- Keeps water from a chiller's tank, pump and hoses off the mains electronics, and steadies the tank's top.
- Datum: bench level, middle of the case front; x right, y rear, z up, mm.
- Front frame: rear face y 1.2, M4 threads at x ±76, z 248, side lips at x ±102.8.
- Tank: lid top z 234.5, lagged back y 110. A 3 mm foam pad goes on the lid.
- Filler neck: 55.4 across at x 36. It leans forward 30° and crosses z 236.5 at y 69. It is already in place when the guard arrives from behind.
- Electronics shelf: top z 180, front edge y 153.5, M4 studs at x -52 and 92, y 162.
- Four cable bundles rise at y 140, x -70, -36, 45 and 76, through grommets for 20 mm holes.
- Earth leads meet here, within reach from above.
- Yearly need: 1,500.

Water lies in front of and below the electronics, so the barrier has to be stepped: over the tank, down its back and across to the shelf. One 1.2 mm galvanised sheet, punched and folded, does this without a seam.

The top lies at z 236.5, 2 above the lid. The 3 mm pad is squeezed by a third there and holds the tank down. The back wall drops at y 110, right behind the lagging. The foot runs back to y 167.5, bridges the 43.5 gap in front of the shelf and drops over its two studs. Two tabs at the front meet the frame, so the guard also ties frame and shelf together.

The neck is already standing, so the top has a slot 58 wide, open to the front, and slides round it. This slot is the largest gap in the barrier.

Cables pass through four 20 mm holes in the foot. Two 4 mm holes in the back wall take earth studs that face the electronics, where a spanner reaches them.

The model, in build123d:

```python
"""Splash guard. Shuts tank, pump and hoses off from the electrics, and ties the tank's top and the electronics shelf (the roof of a duct) to the frame"""

import math
from build123d import *

WIDTH = 210
BOTTOM = 10
TOP = 390
SHOULDER = 288
SLOPE = 30
T = 1.2
SKIN = 1
LIP = 18
INNER = WIDTH / 2 - SKIN
SIN, COS, TAN = (f(math.radians(SLOPE)) for f in (math.sin, math.cos, math.tan))
M4 = 4
M4_CLEAR = 4.5
NUT_HOLE = 5.4
BASE_SCREWS = [(33, 19), (226, 19), (410, 19)]  # y, z
REAR_SCREWS = [(410, 270), (410, 330)]
FRAME_SCREWS = [(10, 32), (10, 243), (154, 359), (183, 352)]
COVER_SCREWS = [(226, 378), (410, 378)]
TOE_SCREWS = [(-40, 10), (40, 10)]  # x, y
FEET = [(x, y) for x in (-78, 78) for y in (60, 375)]
SIDE_FAN = (222, 277)
LCD_V = 148
FILLER = (36, 34)
NECK_D = 52
TANK_Y = 56
TANK_D = 98
JACKET = 5
BRACKET_SCREWS = [(-52, 108), (52, 108)]
CORE_Y = 280
CORE_Z = 114
SINK_L = 250
CORE_FRONT, CORE_REAR = CORE_Y - SINK_L / 2, CORE_Y + SINK_L / 2
DUCT_TOP = 180
FAN_WALL = -62
DUCT_SCREWS, DUCT_PINS = ([(x, CORE_Y + y) for x in row for y in (-116, 116)] for row in ((-92, 92), (-50,)))
TAB_SCREWS, STAY = [(-52, 156), (93, 40)], (381, DUCT_TOP + 9)
FAN_PITCH = 105
FAN_YS = (219, 341)
GUARD_Y, GUARD_Z, GUARD_SCREWS = TANK_Y + TANK_D / 2 + JACKET, 236.5, [(-76, 248), (76, 248)]
GUARD_STUDS = [(-52, 162), (92, 162)]
CABLE_WAYS, CABLE_Y = {"pump": -70, "left": -36, "sensors": 45, "right": 76}, 140  # x where the wires rise through the splash guard
GUARD_GROMMET_D = 20
ON_BASE = (Align.CENTER, Align.CENTER, Align.MIN)
HANGING = (Align.CENTER, Align.CENTER, Align.MAX)
RIGHT, LEFT, FRONT, REAR, DOWN = (90, 90, 0), (90, -90, 0), (90, 0, 0), (-90, 0, 0), (0, 180, 0)
ON_SLOPE = Location((0, 0, SHOULDER), (SLOPE, 0, 0))


def both_sides(places, x):
    """Places on the right and left wall, z pointing outward."""
    return [Location((s * x, y, z), turn) for s, turn in ((1, RIGHT), (-1, LEFT)) for y, z in places]


def both_legs(places, out):
    """Places on the duct's front and rear leg, z pointing outward."""
    return [Location((x, y, z), turn) for y, turn in ((CORE_FRONT - out, FRONT), (CORE_REAR + out, REAR)) for x, z in places]


FANS = [Location((FAN_WALL, y, CORE_Z), LEFT) for y in FAN_YS] + [Location((INNER, *SIDE_FAN), LEFT)]
FAN_HOLES = list(GridLocations(FAN_PITCH, FAN_PITCH, 2, 2))
FAN_NUTS = [fan * at for fan in FANS[:2] for at in FAN_HOLES]
NUTS = [(sheet, at) for sheet, places in {
    "Chassis": both_sides(BASE_SCREWS + REAR_SCREWS, INNER) + [Location((*at, BOTTOM), DOWN) for at in FEET],
    "Front frame": both_sides(FRAME_SCREWS, INNER) + [Location((x, T, z), REAR) for x, z in GUARD_SCREWS + BRACKET_SCREWS]
    + [Location((*at, BOTTOM + T), DOWN) for at in TOE_SCREWS],
    "Right side": both_sides(COVER_SCREWS, WIDTH / 2)[:2],
    "Left side": both_sides(COVER_SCREWS, WIDTH / 2)[2:],
    "Duct": [Location((*at, BOTTOM + T), DOWN) for at in DUCT_SCREWS] + [Location((-INNER, *STAY), LEFT)],
    "Fan plate": both_legs(TAB_SCREWS, 0) + FAN_NUTS}.items() for at in places]
STUDS = [("Front frame", ON_SLOPE * Location((78, LCD_V, 0), DOWN), 1), ("Front frame", ON_SLOPE * Location((-78, LCD_V, 0), DOWN), 2),
         ("Front frame", Location((-62, 0, 68), REAR), 1), ("Top cover", Location((40, 215, TOP), DOWN), 1),
         ("Left side", Location((-WIDTH / 2, 135, 310), RIGHT), 1), ("Chassis", Location((-58, 52, BOTTOM)), 1),
         ("Splash guard", Location((20, GUARD_Y, 222), REAR), 1), ("Splash guard", Location((-15, GUARD_Y, 222), REAR), 2)]


def thickness(sheet):
    return SKIN if sheet in ("Right side", "Left side", "Top cover") else T


def flange(start, end, way, height, t=T):
    """A square bend of inside radius t and its leg; start to end is the outer corner."""
    edge = Vector(end) - Vector(start)
    with BuildPart() as leg:
        with BuildSketch(Plane(start, x_dir=Vector(way).cross(edge), z_dir=edge)):
            with Locations((2 * t, 2 * t)):
                Circle(2 * t)
                Circle(t, mode=Mode.SUBTRACT)
            Rectangle(2 * t, 2 * t, align=Align.MIN, mode=Mode.INTERSECT)
            with Locations((0, 2 * t)):
                Rectangle(t, height - 2 * t, align=Align.MIN)
        extrude(amount=edge.length)
    return leg.part


def holes(places, d, depth):
    with Locations(*places):
        Cylinder(d / 2, depth, align=HANGING, mode=Mode.SUBTRACT)


def clinch_holes(sheet, stands=Location()):
    for d, places in ((NUT_HOLE, [at for host, at in NUTS if host == sheet]), (M4, [at * Rotation(*DOWN) for host, at, _ in STUDS if host == sheet])):
        if places:
            holes([stands.inverse() * at for at in places], d, thickness(sheet))


def neck_y(z):
    """Where the axis of the filler neck passes that height."""
    return FILLER[1] / COS + (SHOULDER - z) * TAN


half, top, tab = INNER - 2, GUARD_Z + T, GUARD_SCREWS[1][0]
with BuildPart() as guard:
    add(flange((tab - 10, T, GUARD_Z), (tab + 10, T, GUARD_Z), (0, 0, 1), LIP))
    mirror(about=Plane.YZ)
    with Locations((-half, 3 * T, GUARD_Z)):
        Box(2 * half, GUARD_Y - 4 * T, T, align=Align.MIN)
    add(flange((-half, GUARD_Y + T, top), (half, GUARD_Y + T, top), (0, 0, -1), top - DUCT_TOP - 2 * T))
    add(flange((half, GUARD_Y, DUCT_TOP), (-half, GUARD_Y, DUCT_TOP), (0, 1, 0), GUARD_STUDS[0][1] + 5.5 - GUARD_Y))
    with Locations((FILLER[0], 0, GUARD_Z)):  # it slides over the filler neck from behind
        Box(NECK_D + 6, 2 * (neck_y(GUARD_Z) + 34), T, align=ON_BASE, mode=Mode.SUBTRACT)
    clinch_holes("Splash guard")
    holes([Location((x, T, z), FRONT) for x, z in GUARD_SCREWS] + [(*at, DUCT_TOP + T) for at in GUARD_STUDS], M4_CLEAR, T)
    holes([(x, CABLE_Y, DUCT_TOP + T) for x in CABLE_WAYS.values()], GUARD_GROMMET_D, T)

result = guard.part
```
